At the root of each of a spray drone's four folding arms, this piece links a carbon tube of 32 mm bore to a fork, folds by hand through up to 140° and lets the arm's cables through (2,000 a year, exposed to pesticide). From the end of the frame's stub, along the arm, the fork has a 22 mm high slot with its floor at 13 mm and ears ending at 46 mm, a pivot bush just under 7 mm across at 38 mm and 12 mm toward the inside of the fold, and a 1 mm washer on each side; the tube starts at 50 mm and is held by M3 screws from both sides at 71 and 96 mm, while a locking collar of 45.9 mm bore pulls toward the fork with a 45° cone that narrows to 42.4 mm at 50 mm. The rotor lifts with 135 N at up to 424 mm.

Spigot, flange and cone must share one axis, so they are turned from 6061-T6 bar. The tongue and its cable passage are then milled, and the cross holes drilled in a jig.

The tongue is 20 mm high, which with two 1 mm washers fills the 22 mm slot, and 36 mm wide. The 45 mm flange meets the ears at 46 mm as the open stop, and its 1.3 mm bevel seats in the collar's cone.

Because the pivot sits 12 mm to one side, a 20 x 15 mm oblong passage fits beside it, with 2.5 mm of metal between passage and pivot hole. The passage mouth is rounded to 1.5 mm where the cables flex.

The spigot is 31.85 mm across, which leaves a thin glue gap in the tube, and 52 mm long. With its 22 mm bore it sees 135 N x 374 mm = 50 N m at the flange, or 21 MPa. The tongue beside the pivot is weaker, and would see about 34 MPa if it carried the whole moment alone. The screws have threads in the spigot's wall.

The model, in OpenSCAD:

```openscad
// Hinge tongue.

$fn = 96;
eps = 0.01;

FORK_END = 46;
PIVOT_X = 38;
PIVOT_Y = 12;
BUSH_D = 7;
TONGUE_FROM = 29;
TONGUE_WIDE = 36;
TONGUE_HIGH = 20;
TONGUE_ROUND = 2;
PASSAGE = [-14, 6, 15];  // from and to along y, height
PASSAGE_EDGE = 1.5;
FLANGE_D = 45;
FLANGE_END = 50;
SPIGOT_D = 31.85;
SPIGOT_BORE = 22;
SPIGOT_END = 102;
SEAT_CONE = 1.3;
SLEEVE_ROWS = [71, 96];
SLEEVE_TAP = 3;

// (radius, place along the axis)
TONGUE_PROFILE = [
    [0, TONGUE_FROM],
    [FLANGE_D / 2, TONGUE_FROM],
    [FLANGE_D / 2, FLANGE_END - SEAT_CONE],
    [FLANGE_D / 2 - SEAT_CONE, FLANGE_END],
    [SPIGOT_D / 2, FLANGE_END],
    [SPIGOT_D / 2, SPIGOT_END - 1],
    [SPIGOT_D / 2 - 1, SPIGOT_END],
    [SPIGOT_BORE / 2, SPIGOT_END],
    [SPIGOT_BORE / 2, FORK_END + 2],
    [0, FORK_END + 2]
];

// Everything around the tongue's rounded section, up to the flange.
module tongue_surround() {
    translate([0, 0, TONGUE_FROM - 1])
        linear_extrude(FORK_END - TONGUE_FROM + 1)
            difference() {
                circle(FLANGE_D);
                offset(r = TONGUE_ROUND)
                    square([TONGUE_HIGH - 2 * TONGUE_ROUND, TONGUE_WIDE - 2 * TONGUE_ROUND], center = true);
            }
}

// Half the passage's section, flared at the mouth to round its edge.
module passage_profile() {
    r = PASSAGE[2] / 2;
    flare = r + PASSAGE_EDGE;
    polygon(concat(
        [[0, FORK_END + 2.5], [r, FORK_END + 2.5]],
        [for (a = [0 : 5 : 90])
            [flare - PASSAGE_EDGE * cos(a), TONGUE_FROM + PASSAGE_EDGE * (1 - sin(a))]],
        [[flare, TONGUE_FROM - eps], [0, TONGUE_FROM - eps]]
    ));
}

module passage() {
    low = PASSAGE[0] + PASSAGE[2] / 2;
    high = PASSAGE[1] - PASSAGE[2] / 2;
    for (y = [low, high])
        translate([0, y, 0])
            rotate_extrude()
                passage_profile();
    translate([0, high, 0])
        rotate([90, 0, 0])
            linear_extrude(high - low) {
                passage_profile();
                mirror([1, 0]) passage_profile();
            }
}

difference() {
    rotate([0, 90, 0])
        difference() {
            rotate_extrude() polygon(TONGUE_PROFILE);
            tongue_surround();
            passage();
        }

    translate([PIVOT_X, PIVOT_Y, 0])
        cylinder(d = BUSH_D, h = TONGUE_HIGH + 2, center = true);

    // Tapped holes through both walls of the spigot
    for (x = SLEEVE_ROWS)
        translate([x, 0, 0])
            rotate([90, 0, 0])
                cylinder(d = SLEEVE_TAP, h = SPIGOT_D + 2, center = true);
}
```
